- The base of a bench balance carries the weighing cell, electronics and shell on four feet.
- Datum: x from the middle, y rearward from the cell cover's inner front, z up from the bench.
- Feet: M6 studs at (±76, -149) and (±80, 94), up to z = 26.5. The front pair are hand-turned wheels, 57 mm across, which end at z = 9.5; the rear feet end at z = 12.5, against the base.
- Cell: M4 screws at (±32.5, 40 and 80), z = 29.5. Its cover, 82 x 119 mm inside, ends at z = 38, with M3 screws at (±47, 60); close the rest against warm air. Leads enter on the right at y = 10 and 108.
- M3 spacers: (-84 and 54, -86 and -135, 25); also (-28.5, -66), (-28.5, -42), (28.5, -66), z = 20.
- Shell: screwed from below into 7.4 mm bosses ending at (0, -175, 42) and (±74, ±50, 70), with 3.5 mm tapping screws whose heads are 6.6 mm wide. Its lower edge meets the base's rim in a plane that passes z = 50 at y = 0 and rises 5° rearward. The edge is 208 mm wide and runs from y = -203.2 to 132.5, bowed 12 mm in front and 6 mm behind, with corner radii of 42 mm in front and 10 mm behind. A 12 mm hole in the shell reaches the top of the cell's 9 mm stem 3 mm before the shell is down, and must be centred by then.
- The balance may weigh 7 kg. Two diagonal feet may carry it all, 34 N each.
- 2,500 a year.

Mounting points at many heights have to hang together in one light part. A flat steel plate of 200 x 330 x 10 mm would weigh 0.2 x 0.33 x 0.01 x 7850 = 5.2 kg of the 7 kg allowed, and would still need brackets. I die-cast a tray in aluminium with walls of about 3 mm, so that bosses and cell wall come with it. Holes are drilled and tapped afterwards.

The shell's screws sit high, at up to z = 70. Solid towers of that height would cast porous, so each is cored from below, which also lets the screw and driver in. A cup on top, 8 mm wide at its bottom, centres the shell's 7.4 mm boss.

The wall round the cell is 2.4 mm wide at its rim, where the cover stands, and has two notches for the leads. In front the underside narrows to 90 mm, which leaves about 2.5 mm beside each wheel. The stud bosses give 13 mm of thread at the front and 11.5 mm at the rear.

The model, in CadQuery:

```python
"""Base."""

from math import radians, tan
import cadquery as cq

SIDES = (-1, 1)
WALL = 3
BOW_FRONT, BOW_REAR = 12, 6
SEAM = cq.Location((0, 0, 50), (1, 0, 0), 5)
CREASE = cq.Location((0, 0, 24.5), (1, 0, 0), 4)
BOTTOM = cq.Location((0, 0, 10.5), (1, 0, 0), 2)
HALF_WIDTH = 104
SEAM_OUTLINE = (HALF_WIDTH, -204, 133, 42, 10)
CREASE_OUTLINE = (97, -194, 127, 38, 10)
PLINTH_HALF, PLINTH_NOSE_HALF, PLINTH_Y = 94, 45, (-185, -108, 118)
TOWERS = [(0, -175, 42), *[(s * 74, y, 70) for s in SIDES for y in (-50, 50)]]  # screws from below
TOWER_CUP = 4  # depth of the cup, which centres the shell before its hole reaches the cell's stem
WHEELS = [(s * 76, -149) for s in SIDES]
WHEEL_PAD_Z = 11
REAR_FEET = [(s * 80, 94) for s in SIDES]
FOOT_H = 12.5
STUD_BOSS_Z = 24
CELL_HALF = 38
SHELF_Z = (29.5, 35.5)
CELL_SCREWS = [(s * 32.5, y) for s in SIDES for y in (40, 80)]
COVER_T = 0.76
COVER_HALF = 41
COVER_Y = (0, 119)
COVER_Z = (38, 72.5)
COVER_SCREWS = [(s * 47, 60) for s in SIDES]
RIM_W, LEAD_NOTCHES = 2.4, (10, 108)
BRACKET_Z = 50
BRACKET_SCREWS = [(-28.5, -66), (-28.5, -42), (28.5, -66)]
BOARD_Z = 55
BOARD_SCREWS = [(x, y) for x in (-84, 54) for y in (-86, -135)]
STANDOFF = 30


def plan(outline, inset=0):
    """A rounded outline with a bowed front and back."""
    half, front, rear = outline[0] - inset, outline[1] + inset, outline[2] - inset
    wire = (
        cq.Workplane()
        .moveTo(-half, front + BOW_FRONT)
        .threePointArc((0, front), (half, front + BOW_FRONT))
        .lineTo(half, rear - BOW_REAR)
        .threePointArc((0, rear), (-half, rear - BOW_REAR))
        .close()
        .val()
    )
    face = cq.Face.makeFromWires(wire)
    face = face.fillet2D(outline[3] - inset, sorted(face.Vertices(), key=lambda v: v.Y)[:2])
    face = face.fillet2D(outline[4] - inset, sorted(face.Vertices(), key=lambda v: v.Y)[-2:])
    return face.outerWire()


def rounded(points):
    """An outline from corners (x, y, radius)."""
    wire = cq.Workplane().polyline([p[:2] for p in points]).close().val()
    face = cq.Face.makeFromWires(wire)
    for x, y, radius in points:
        corner = min(face.Vertices(), key=lambda v: (v.X - x) ** 2 + (v.Y - y) ** 2)
        face = face.fillet2D(radius, [corner])
    return face.outerWire()


def both_sides(half):
    """The corners of an outline that is symmetric about x = 0, from its right half."""
    return [*half, *[(-x, *rest) for x, *rest in reversed(half)]]


def box_corners(x0, y0, x1, y1, radius):
    return [(x0, y0, radius), (x1, y0, radius), (x1, y1, radius), (x0, y1, radius)]


def peg(x, y, z, d, length, draft):
    """A drafted boss or core pin, d across at its tip z; it runs up by length, or down if that is negative."""
    root = d / 2 + abs(length) * tan(radians(draft))
    way = cq.Vector(0, 0, 1 if length > 0 else -1)
    return cq.Solid.makeCone(d / 2, root, abs(length), cq.Vector(x, y, z), way)


def bore(x, y, z, d, depth):
    """A drilled hole with the drill's point."""
    return (
        cq.Workplane("XZ", origin=(x, y, z))
        .polyline([(0, 0), (d / 2, 0), (d / 2, -depth), (0, -depth - 0.3 * d)])
        .close()
        .revolve(360, (0, 0, 0), (0, 1, 0))
    )


def plinth_outline(inset):
    nose, step, rear = PLINTH_Y[0] + inset, PLINTH_Y[1] + inset, PLINTH_Y[2] - inset
    half, nose_half = PLINTH_HALF - inset, PLINTH_NOSE_HALF - inset
    return rounded(both_sides([(nose_half, nose, 8 - inset), (nose_half, step, 8 + inset), (half, step, 6 - inset), (half, rear, 10 - inset)]))


def base_form(inset):
    """The base as a solid, its faces moved in by inset."""
    rim = plan(SEAM_OUTLINE, 1.1 * inset).moved(SEAM)
    crease = plan(CREASE_OUTLINE, 0.75 * inset).moved(CREASE * cq.Location((0, 0, inset)))
    body = cq.Solid.makeLoft([rim, rim.moved(cq.Location((0, 0, -2))), crease], True)

    height = 22
    foot = plinth_outline(inset).moved(BOTTOM * cq.Location((0, 0, inset)))
    top = plinth_outline(inset - height * tan(radians(5))).moved(BOTTOM * cq.Location((0, 0, inset + height)))
    plinth = (
        cq.Workplane(obj=cq.Solid.makeLoft([foot, top]))
        .faces("<Z")
        .edges()
        .fillet(2.5 - inset / 3)
    )

    form = cq.Workplane(obj=body).union(plinth)
    for x, y in WHEELS:
        form = form.union(peg(x, y, WHEEL_PAD_Z + inset, 36 - 2 * inset, 7, 15))
    for x, y in REAR_FEET:
        form = form.union(peg(x, y, FOOT_H + inset, 22 - 2 * inset, 5, 5))
    return form


def tower_core(x, y, z, grow=0):
    return peg(x, y, z - WALL + grow, 8.5 + 2 * grow, -z, 1.5)


def base_holes():
    """(x, y, top of the boss, thread, depth)"""
    return [
        *[(x, y, SHELF_Z[0], 4, 10) for x, y in CELL_SCREWS],
        *[(x, y, COVER_Z[0], 3, 7) for x, y in COVER_SCREWS],
        *[(x, y, BOARD_Z - STANDOFF, 3, 7) for x, y in BOARD_SCREWS],
        *[(x, y, BRACKET_Z - STANDOFF, 3, 7) for x, y in BRACKET_SCREWS],
    ]


def cell_wall():
    """The lower half of the cell's box, with notches for its leads"""
    def outline(out, z):
        corners = box_corners(-COVER_HALF - out, COVER_Y[0] - out, COVER_HALF + out, COVER_Y[1] + out, 2 + out)
        return rounded(corners).moved(cq.Location((0, 0, z)))

    top, depth = COVER_Z[0], 30
    draft = depth * tan(radians(1.5))
    outer, inner = (COVER_T + RIM_W) / 2, (COVER_T - RIM_W) / 2
    length = 2 * COVER_SCREWS[1][0]
    rib = (
        cq.Workplane(origin=(0, COVER_SCREWS[0][1], top))
        .rect(length, 4)
        .workplane(offset=-depth)
        .rect(length + 2 * draft, 4 + 2 * draft)
        .loft()
    )
    wall = (
        cq.Workplane(obj=cq.Solid.makeLoft([outline(outer, top), outline(outer + draft, top - depth)]))
        .union(rib)
        .cut(cq.Solid.makeLoft([outline(inner, top), outline(inner - draft, top - depth)]))
    )
    for y in LEAD_NOTCHES:
        notch = (
            cq.Workplane("YZ", origin=(CELL_HALF, y, top))
            .polyline(both_sides([(3, -5), (4, 1)]))
            .close()
            .extrude(8)
            .edges("|X and <Z")
            .fillet(2)
        )
        wall = wall.cut(notch)
    return wall


# bosses for the cell, the standoffs and the feet
bosses = cell_wall()
for x, y, z, d, depth in base_holes():
    bosses = bosses.union(peg(x, y, z, d + 4.5, -z, 2))
for x, y in WHEELS + REAR_FEET:
    bosses = bosses.union(peg(x, y, STUD_BOSS_Z, 11, -STUD_BOSS_Z, 2))
for x, y, z in TOWERS:
    cup = cq.Workplane(obj=peg(x, y, z + TOWER_CUP, 13.4, -TOWER_CUP, 2)).cut(peg(x, y, z, 8, TOWER_CUP, 10))
    bosses = bosses.union(tower_core(x, y, z, WALL)).union(cup)

above_seam = cq.Solid.extrudeLinear(plan(SEAM_OUTLINE, 5), [], cq.Vector(0, 0, 40)).moved(SEAM)
bosses = bosses.intersect(base_form(WALL / 2).union(above_seam))

base = base_form(0).cut(base_form(WALL)).union(bosses)
for x, y, z in TOWERS:
    base = base.cut(tower_core(x, y, z))
    base = base.cut(cq.Workplane(origin=(x, y, z)).circle(1.95).extrude(2 * WALL, both=True))
for hole in base_holes():
    base = base.cut(bore(*hole))
base = base.cut(cq.Workplane().pushPoints(WHEELS + REAR_FEET).circle(3).extrude(STUD_BOSS_Z))

result = base
```
